This part stands on the floor of an aluminium capacitor can and carries the film roll, keeping its live lower end centred and away from the metal. The can is 43.5 mm in bore with a 2 mm corner radius; the roll is 36 mm across, its underside is 2.2 mm above the can's floor, and a soldered copper strip lies against that underside out to 8.8 mm from the axis. Closing the lid presses the whole stack down to a fixed height although rolls vary in length, and in use a push of 220 N on a terminal arrives here. Everything is soaked in castor oil at 70 to 80 °C, and the bank's yearly run takes 40,000 of them.

Insulation that lives in warm oil beside polypropylene film may as well be polypropylene too, and at 40,000 a year it is injection moulded.

The cup is 12 mm high with a 1 mm wall, so it covers the roll's live end and the start of its side. It is 43 mm across at the mouth and tapers by 1 degree, which serves both the mould and the can.

Six ribs on the wall centre the roll with 0.25 mm of play and leave room for oil between them. Their tops are sloped to lead the roll in.

The roll stands on six low ribs on the floor, 1.2 mm high, 0.8 mm wide and 4.5 mm long. They are narrow so that a long roll can crush them a little when the lid is closed. At 220 N they carry 220 / 21.6 = 10 MPa on average, and more on the side of the pushed terminal. They start 12.7 mm from the axis, outside the soldered strip.

The part in CadQuery (millimetres):

```python
"""Bottom cup."""

from math import radians, tan
import cadquery as cq

CAN_T = 0.5
ROLL_R = 18
ROLL_Z = 2.7
CUP_R, CUP_H, CUP_WALL, CUP_CORNER, DRAFT = 21.5, 12, 1, 2, 1
RIBS = 6
RIB_T = 0.8
RIB_PLAY = 0.25
RIB_LEAD = 1
CRUSH_R = 15
CRUSH_L = 4.5
SLOPE = tan(radians(DRAFT))


def ribbed_cup():
    """A cup that fits the can, with ribs that centre the roll."""
    foot, seat = CUP_R - CUP_H * SLOPE, ROLL_R + RIB_PLAY
    rib_l = foot - CUP_WALL / 2 - seat
    cup = (
        cq.Workplane(obj=cq.Solid.makeCone(foot, CUP_R, CUP_H))
        .edges("<Z")
        .fillet(CUP_CORNER)
        .faces(">Z")
        .shell(-CUP_WALL)
    )
    ribs = (
        cq.Workplane("XY", origin=(0, 0, CUP_WALL))
        .polarArray(seat + rib_l / 2, 0, 360, RIBS)
        .rect(rib_l, RIB_T + CUP_H * SLOPE)
        .extrude(CUP_H - 2 * CUP_WALL, taper=DRAFT / 2)
    )
    # lead-in
    lead = cq.Solid.makeCone(
        seat, seat + RIB_LEAD, 2 * RIB_LEAD, pnt=cq.Vector(0, 0, CUP_H - CUP_WALL - 2 * RIB_LEAD)
    )
    return cup.union(ribs).cut(cq.Workplane(obj=lead))


# the roll stands on these ribs; seaming crushes them under a tall one
crush_ribs = (
    cq.Workplane("XY", origin=(0, 0, CUP_WALL))
    .polarArray(CRUSH_R, 0, 360, RIBS)
    .rect(CRUSH_L, RIB_T)
    .extrude(ROLL_Z - CAN_T - CUP_WALL)
)

result = ribbed_cup().union(crush_ribs)
```
